Two arms join a delivery robot's lid to a hinge shaft hidden under the body's rear rim. With the lid shut, measured from the shaft's axis in mm, and taking the lid as level (in the robot it rises 4° to the rear):
- Shaft 10 diameter, with a 4 mm cross hole that runs fore and aft, its rear end 5° below level.
- The lid's inner bar has its underside 31.5 above the axis, with M4 threads 64 and 90 ahead.
- The lid's lower panel is 24 above the axis. A foam seal crosses panel and arm there, so they must be flush.
- The body's top skin, 14.5 to 17.5 above the axis, is notched for the arm: 20 wide, its rear edge 43.3 ahead. The rim behind it covers the shaft.
- The lid opens 95°, and the arm must clear the notch all the way.
- A drive link's M4 pin screws into one arm, 36 from the axis, 5° forward of straight down.
- Each arm takes 40 N at the lid's edge, 369 ahead.
- 600 a year.

If the arm is to pass a fixed notch at every angle, the part that passes must be an arc about the shaft. So the neck is a ring segment, 57 mm outside radius and 8 mm wide. Where it crosses the skin its inner side lies about 46 mm ahead of the axis, about 2.5 mm clear of the notch, and it stays there while the lid turns. A spoke 9 mm wide leads from the arc's lower end to a 20 mm hub.

The foot is 7.5 mm thick, exactly the step from the bar's 31.5 to the panel's 24 mm. Its two screws are countersunk, so the seal meets a flat face.

All this is one outline, laser cut from 12 mm 6061-T6. At the arc's lower end 40 N × 364 mm meets a section of 12 × 8²/6 = 128 mm³: 114 MPa, under half the yield. Bore, cross hole and the link's M4 thread are drilled in a jig. Both arms get the thread, so there is only one part to stock.

The part in CadQuery (millimetres):

```python
"""Gooseneck, with the lid shut and taken as level: z is the shaft's axis, y points up and -x ahead."""

import math
import cadquery as cq

CLEAR = {2: 2.4, 3: 3.4, 4: 4.5, 6: 6.6, 10: 10.5, 20: 20.5}  # clearance hole of each thread
LEAD_IN = 0.5


def sin(angle):
    return math.sin(math.radians(angle))


def cos(angle):
    return math.cos(math.radians(angle))


THIN_WALL = 2.5
RECESS = 8
LID_H = 16
LID_GAP = 6.5
SPINE_T = 6
PIVOT_DOWN = 25.5
NECK_T = 12
NECK_R = 57
NECK_W = 8
NECK_HUB = 20
NECK_LEG = 265
NECK_FOOT, NECK_FOOT_T, NECK_SCREWS = (43, 100), 7.5, (64, 90)  # ahead of the pivot; flush with the panel, so that the gasket seals on them
SHAFT_D = 10
PIN_D = 4
LEVER = 36
LID_RISE = PIVOT_DOWN - RECESS + LID_GAP  # the lid's underside above the pivot
SPINE_Z = LID_H - THIN_WALL - SPINE_T
NECK_SOLE = LID_RISE + SPINE_Z  # the face that bears on the spine


def on_leg(along, across):
    """The point at a distance along the leg from the pivot, and across it."""
    return (
        along * cos(NECK_LEG) - across * sin(NECK_LEG),
        along * sin(NECK_LEG) + across * cos(NECK_LEG),
    )


def neck_blank():
    inner = NECK_R - NECK_W
    half = (NECK_W + 1) / 2  # of the leg's width
    foot_y = NECK_SOLE - NECK_FOOT_T
    hub_along = math.sqrt((NECK_HUB / 2) ** 2 - half**2)

    bend = on_leg(math.sqrt(inner**2 - half**2), -half)
    hub_front = on_leg(hub_along, -half)
    hub_back = on_leg(hub_along, half)
    tip = on_leg(math.sqrt(NECK_R**2 - half**2), half)
    heel = (-math.sqrt(NECK_R**2 - foot_y**2), foot_y)
    inside = [bend, hub_front, hub_back, heel]

    return (
        cq.Workplane("XY")
        .moveTo(-NECK_FOOT[0], NECK_SOLE)
        .lineTo(-NECK_FOOT[0], math.sqrt(inner**2 - NECK_FOOT[0] ** 2))
        .threePointArc((inner * cos(210), inner * sin(210)), bend)
        .lineTo(*hub_front)
        .threePointArc(on_leg(-NECK_HUB / 2, 0), hub_back)
        .lineTo(*tip)
        .threePointArc((NECK_R * cos(210), NECK_R * sin(210)), heel)
        .lineTo(-NECK_FOOT[1], foot_y)
        .lineTo(-NECK_FOOT[1], NECK_SOLE)
        .close()
        .extrude(NECK_T / 2, both=True)
        .edges("|Z")
        .filter(lambda e: any(math.dist((e.Center().x, e.Center().y), p) < 0.01 for p in inside))
        .fillet(3.5)
    )


neck = neck_blank().faces(">Z").workplane(origin=(0, 0, 0)).hole(SHAFT_D)
neck = (
    neck.edges("%CIRCLE")
    .filter(lambda e: abs(e.radius() - SHAFT_D / 2) < 0.01)
    .chamfer(LEAD_IN)
)
neck = (
    neck.faces(">Z")
    .workplane(origin=(0, 0, 0))
    .pushPoints([on_leg(LEVER, 0)])
    .hole(4)  # M4 for the link's pin
)
pin = (
    cq.Workplane(cq.Plane(origin=(0, 0, 0), xDir=(0, 0, 1), normal=(*on_leg(0, 1), 0)))
    .circle(PIN_D / 2)
    .extrude((NECK_HUB + 2) / 2, both=True)
)
neck = neck.cut(pin)
neck = (
    neck.copyWorkplane(cq.Workplane("XZ", origin=(0, NECK_SOLE - NECK_FOOT_T, 0)))
    .pushPoints([(-ahead, 0) for ahead in NECK_SCREWS])
    .cskHole(CLEAR[4], 2 * 4.5, 90, depth=NECK_FOOT_T)
)

result = neck
```
